Background: in a modular prosthetic leg, one member sets the leg's length between the ankle fitting and the socket's clamp.

- Lower end: it goes over a steel stub, 23.8 mm in diameter and 36 long, and stands on the shoulder at its root, bonded with epoxy. There the stub spreads in a cove to 26.8 mm over the last 4 mm.
- Upper end: it slides into a clamp with a bore of 30.06 mm and stands on an inner rim, which is open to 27 mm.
- Shoulder to rim: 52.5 mm for this wearer, and from 36 to 400 mm for others. The technician shortens it by hand after the first standing trial.
- Ultimate loads: 480 N m of bending with 4,025 N of thrust; or 4,480 N of thrust at heel contact.
- Sweat and rain; low mass matters.
- 300 a year, nearly all of different length.

Every leg needs its own length, so this is drawn stock, sawn and faced, and soft enough for a hand tube cutter. Clamp and stub settle the section at 30 × 3 mm. Its modulus is 1,565 mm³, so 480 N m give 307 MPa, and the thrust adds 16. Aluminium 6061-T6 yields at about 276 MPa and would bend; 7075-T6 yields at 500 and weighs about a third of steel.

Two details are turned. The lower mouth opens from 24 to 27 mm over 4 mm, so that it clears the stub's cove and the end sits on the shoulder. The upper end has a 0.5 mm chamfer outside, to lead it into the clamp. That leaves a ring from 27 to 29 mm on the rim, 88 mm², which 4,480 N press with 51 MPa. Anodising protects it from sweat, except where the technician cuts it. That cut takes the upper chamfer away and leaves bare metal on the clamp's rim, so the technician files the chamfer anew and seals the end with lacquer before it goes back into the clamp.

CAD program (build123d, mm):

```python
"""Pylon tube."""

import math
from build123d import *

FOOT_H = 73
PYLON_H = 100
SOCKET_Z = FOOT_H + PYLON_H
ANKLE_Z = 54.5  # centre of the dome on which the ankle fitting tilts; the socket's clamp tilts on another, at SOCKET_DOME_Z
DOME_R = 25
BUILD_H = 9.5  # socket base to the dome's crown
SOCKET_DOME_Z = SOCKET_Z - BUILD_H + DOME_R
TUBE_D = 30
TUBE_WALL = 3
TUBE_BORE = TUBE_D - 2 * TUBE_WALL
TUBE_SEAT_Z = 44  # from the ankle dome's centre up to the shoulder that the tube stands on
STUB_ROOT_R, STUB_ROOT_H = 6, 1.5  # a long cove at its root, which the tube's mouth clears
LEAD_IN = 0.5
STOP_Z = 37.5  # from the socket dome's centre down to the clamp's inner rim, where the tube ends
TUBE_L = SOCKET_DOME_Z - STOP_Z - ANKLE_Z - TUBE_SEAT_Z


def leg(hypotenuse, other):
    return math.sqrt(max(hypotenuse**2 - other**2, 0))


def turned(*outline):
    """The half section through (radius, z) corners, for a revolve about z; a pair of points is an arc through the first to the second."""
    edges, here = [], outline[0]
    for step in (*outline[1:], outline[0]):
        arc = isinstance(step[0], tuple)
        edges.append(Edge.make_three_point_arc(here, *step) if arc else Edge.make_line(here, step))
        here = step[1] if arc else step
    return Plane.XZ * Face(Wire(edges))


STUB_ROOT_L = leg(STUB_ROOT_R, STUB_ROOT_R - STUB_ROOT_H)
TUBE_MOUTH = [(TUBE_BORE / 2 + STUB_ROOT_H, 0), (TUBE_BORE / 2, STUB_ROOT_L)]

with BuildPart() as tube:
    revolve(turned(*TUBE_MOUTH[::-1], (TUBE_D / 2, 0), (TUBE_D / 2, TUBE_L), (TUBE_BORE / 2, TUBE_L)), Axis.Z)
    chamfer(tube.edges().group_by(Axis.Z)[-1].sort_by(SortBy.RADIUS)[-1], LEAD_IN)

result = tube.part
```
